The cap closes the lower end of a small outer-rotor motor and drives the propeller under it. We use 6,000 a year.

Datum: the propeller's seat, heights upward along the axis. The propeller has a 13 mm hub and two M2 screws 5 mm apart, which enter 3 mm. The shaft, 2.016 mm at its seat, has a collar whose lower face is at 4.3. A steel ring, 24.5 mm outside and 22.5 mm inside, starts at 2.7. Inside it, fourteen magnets of 21 degrees each start at 3.6, between radii 10.2 and 11.2. The fixed coils come down to 2.35 between radii 5.5 and 9; the stator, of radius 10, ends at 3.8. The coils need cooling air.

Torque peaks at 0.09 N m and thrust is 8 N upward, at 36,000 rpm. Unloaded it can reach 54,000. Balance matters.

At this speed everything must be concentric and light, so the cap is turned from aluminium 7075-T6 in one chucking, then milled and tapped on the same stub of bar before parting off.

A 2.008 mm bore gives the shaft 0.008 mm of press, which holds it with over 300 N. In a plain 8 mm hub this means a pressure of about 167 MPa and a stress of about 310 MPa at the bore, where 7075-T6 yields at about 500; the threads leave less metal than that and use up part of the margin. A 2.000 mm bore would double the press to 0.016 mm and the stress to about 620 MPa, and the hub would yield. A spigot of 22.48 mm centres the ring with 0.02 mm of play. Fourteen pockets in the spigot's top space the magnets, each 0.3 degrees wider than its magnet. The spigot's bore clears the stator by 0.3 mm a side.

The floor stands at 1.6 mm, about 0.7 mm below the coils. Six openings let air through and leave spokes 1.8 mm wide. Peak torque puts 2.4 N on each, about 10 MPa at the root.

The 8 mm hub holds the bore and both M2 threads. Only 0.5 mm of metal remains on either side of each thread; that is the part's weak spot.

The part in CadQuery (millimetres):

```python
"""Rotor cap. z points up; z = 0 is the motor's mounting face, 14.3 above the propeller's seat."""

import math
import cadquery as cq

POLES = 14
MAGNET_ARC = 21
MAGNET_H = 7
BELL_D, BELL_BORE, BELL_TOP, BELL_H = 24.5, 22.5, -3.6, 8  # the ring's wall carries the magnets' flux from pole to pole
BELL_END = BELL_TOP - BELL_H
RING_GLUE = 0.02
CAP_RIM, CAP_SPIGOT, CAP_SPIGOT_BORE, CAP_SEAT_D, PROP_Z = 0.8, 0.9, 20.6, 12, -14.3
CAP_KNEE_D, CAP_KNEE_Z = 21.2, -13.7
CAP_HUB_D, CAP_HUB_TOP, CAP_FLOOR = 8, -10, -12.7  # the floor runs 0.7 clear of the coils
MAGNET_Z, POCKET_ARC = BELL_END + CAP_SPIGOT, MAGNET_ARC + 0.3  # teeth on the cap set each magnet to 0.03
SPOKES, SPOKE_W, VENT_R, VENT_CORNER = 6, 1.8, (6.3, 10), 1
SHAFT_SEAT_D, SHAFT_PRESS = 2.016, 0.008  # twice this press would make the hub yield
PROP_PCD = 5


def polar(r, angle):
    """The point (x, y) at radius r and an angle in radians."""
    return r * math.cos(angle), r * math.sin(angle)


def cap_vent():
    """One opening between two spokes, on the +x axis."""
    inner, outer = VENT_R
    a_inner, a_outer = (math.pi / SPOKES - math.asin(SPOKE_W / 2 / r) for r in VENT_R)
    return (
        cq.Workplane("XY", origin=(0, 0, PROP_Z))
        .moveTo(*polar(inner, -a_inner))
        .lineTo(*polar(outer, -a_outer))
        .threePointArc((outer, 0), polar(outer, a_outer))
        .lineTo(*polar(inner, a_inner))
        .threePointArc((inner, 0), polar(inner, -a_inner))
        .close()
        .extrude(CAP_HUB_TOP - PROP_Z)
        .edges("|Z")
        .fillet(VENT_CORNER)
    )


def make_rotor_cap():
    spigot, bore, lead = (BELL_BORE - RING_GLUE) / 2, (SHAFT_SEAT_D - SHAFT_PRESS) / 2, 0.3
    cap = (
        cq.Workplane("XZ")
        .polyline([
            (bore, PROP_Z), (CAP_SEAT_D / 2, PROP_Z), (CAP_KNEE_D / 2, CAP_KNEE_Z),
            (BELL_D / 2, BELL_END - CAP_RIM), (BELL_D / 2, BELL_END), (spigot, BELL_END),
            (spigot, CAP_HUB_TOP - lead), (spigot - lead, CAP_HUB_TOP),
            (CAP_SPIGOT_BORE / 2, CAP_HUB_TOP), (CAP_SPIGOT_BORE / 2, CAP_FLOOR), (CAP_HUB_D / 2, CAP_FLOOR),
            (CAP_HUB_D / 2, CAP_HUB_TOP), (bore + 0.15, CAP_HUB_TOP), (bore, CAP_HUB_TOP - 0.15),
        ])
        .close()
        .revolve(360, (0, 0, 0), (0, 1, 0))
    )

    # a pocket for each magnet
    half = math.radians(POCKET_ARC / 2)
    pocket = (
        cq.Workplane("XY", origin=(0, 0, MAGNET_Z))
        .polyline([polar(CAP_HUB_D, half), polar(CAP_HUB_D, -half), polar(BELL_D, -half), polar(BELL_D, half)])
        .close()
        .extrude(MAGNET_H)
    )
    for k in range(POLES):
        cap = cap.cut(pocket.rotate((0, 0, 0), (0, 0, 1), k * 360 / POLES))

    vent = cap_vent()
    for k in range(SPOKES):
        cap = cap.cut(vent.rotate((0, 0, 0), (0, 0, 1), k * 360 / SPOKES))

    screws = (
        cq.Workplane("XY", origin=(0, 0, PROP_Z - 1))
        .pushPoints([(PROP_PCD / 2, 0), (-PROP_PCD / 2, 0)])
        .circle(1)
        .extrude(CAP_HUB_TOP - PROP_Z + 2)
    )
    return cap.cut(screws)


result = make_rotor_cap()
```
